An infrared sender and receiver sit side by side behind one lens, with status lamps between them. Light reflected inside the lens would make the sensor see a cat that isn't there. Design the part that keeps the three apart.

Datum: middle of the circuit board, on its front face. The lens's inner face is 9.8 mm in front of it. Keep these zones open, all from y = -2.2 to 7.4: sender, x = -13.4 to -10.4; lamps, -9.2 to 3.1; receiver, 4.3 to 13.6. Two round posts, 4.4 mm across at the board, stand at x = ±18, y = 0. The housing leaves 46 x 22 mm inside.

No load, indoor temperatures. The gap varies by a tenth or two between sets, and no light may pass at either end. 30,000 a year.

A rigid hood would leave a slit at the lens whenever the gap came out large, and light needs only a slit. I make it of soft black TPE, 10.1 mm tall for a 9.8 mm gap. The 0.3 mm of squeeze closes both ends and takes up the scatter.

Each zone becomes a well of its own, running from the board right up to the lens. Only 1.2 mm lies between neighbouring zones, so that is the wall between wells, and I use the same all round.

Two flat ears, 1.6 mm thick, reach out to the posts. Their 4.1 mm holes grip the 4.4 mm posts, so the hood stays in place while the board is put on, and needs no glue or screw. It is injection moulded with a plain core that fills all three wells from the board's side.

CAD program (build123d, mm):

```python
"""Sensor hood. A soft black frame between the indicator's board and its lens. The infrared sender and the receiver each look out of a well of their own, so the lens can't reflect one into the other.

The origin is 11 mm in front of the brief's datum: the board's front face is at z = -11, the lens's inner face at z = -1.2.
"""

import math
from build123d import *

DRAFT = 0.6  # degrees on hidden walls, ribs and bosses
SIDES = (-1, 1)


def both(points):
    """Points and their mirror images across x = 0."""
    return [(side * x, y) for x, y in points for side in SIDES]


def polar(radius, angle):
    return radius * math.cos(math.radians(angle)), radius * math.sin(math.radians(angle))


WINDOW_T = 1.5
LAMP_DEPTH = 11
LAMP_HOLES = both([(18, 0)])
HOOD_WELLS, HOOD_Y, HOOD_T, HOOD_SQUEEZE = [(-13.4, -10.4), (-9.2, 3.1), (4.3, 13.6)], (-2.2, 7.4), 1.2, 0.3  # round the sender, the lamps and the receiver


def peg(d, z0, z1, at=(0, 0), draft=DRAFT):
    """A boss or a cored hole: d across at z0, narrowing toward z1."""
    plane, height = Plane((*at, z0), z_dir=(0, 0, z1 - z0)), abs(z1 - z0)
    if not draft:
        return Solid.make_cylinder(d / 2, height, plane)
    return Solid.make_cone(d / 2, d / 2 - height * math.tan(math.radians(draft)), height, plane)


def oblong(width, depth, radius, z=0.0, at=(0, 0)):
    """A rectangle with round corners, as a wire."""
    centres = [Vector(at[0] + sx * (width / 2 - radius), at[1] + sy * (depth / 2 - radius), z) for sx, sy in ((1, 1), (-1, 1), (-1, -1), (1, -1))]
    if radius <= 0:
        return Wire.make_polygon(centres)
    corners = [[centre + Vector(*polar(radius, 90 * k + turn)) for turn in (0, 45, 90)] for k, centre in enumerate(centres)]
    edges = []
    for corner, following in zip(corners, corners[1:] + corners[:1]):
        edges.append(Edge.make_three_point_arc(*corner))
        if (following[0] - corner[2]).length > 1e-6:
            edges.append(Edge.make_line(corner[2], following[0]))
    return Wire(edges)


def pad(width, depth, z0, z1, at=(0, 0), radius=0.0, draft=DRAFT):
    """A rib, pad or pocket: full size at z0, narrowing toward z1."""
    lean = abs(z1 - z0) * math.tan(math.radians(draft))
    return Solid.make_loft([oblong(width, depth, radius, z0, at), oblong(width - 2 * lean, depth - 2 * lean, radius and radius - lean, z1, at)], ruled=True)


top, middle, depth = 0.3 - WINDOW_T + HOOD_SQUEEZE, sum(HOOD_Y) / 2, HOOD_Y[1] - HOOD_Y[0]
left, right = HOOD_WELLS[0][0] - HOOD_T, HOOD_WELLS[-1][1] + HOOD_T
with BuildPart() as hood:
    add(pad(right - left, depth + 2 * HOOD_T, -LAMP_DEPTH, top, ((left + right) / 2, middle), 1))
    add(pad(2 * LAMP_HOLES[1][0] + 7, 7, -LAMP_DEPTH, 1.6 - LAMP_DEPTH, radius=2))
    add([pad(x1 - x0, depth, -LAMP_DEPTH, top, ((x0 + x1) / 2, middle)) for x0, x1 in HOOD_WELLS], mode=Mode.SUBTRACT)
    add([peg(4.1, -LAMP_DEPTH, 1.6 - LAMP_DEPTH, at, 0) for at in LAMP_HOLES], mode=Mode.SUBTRACT)

result = hood.part
```
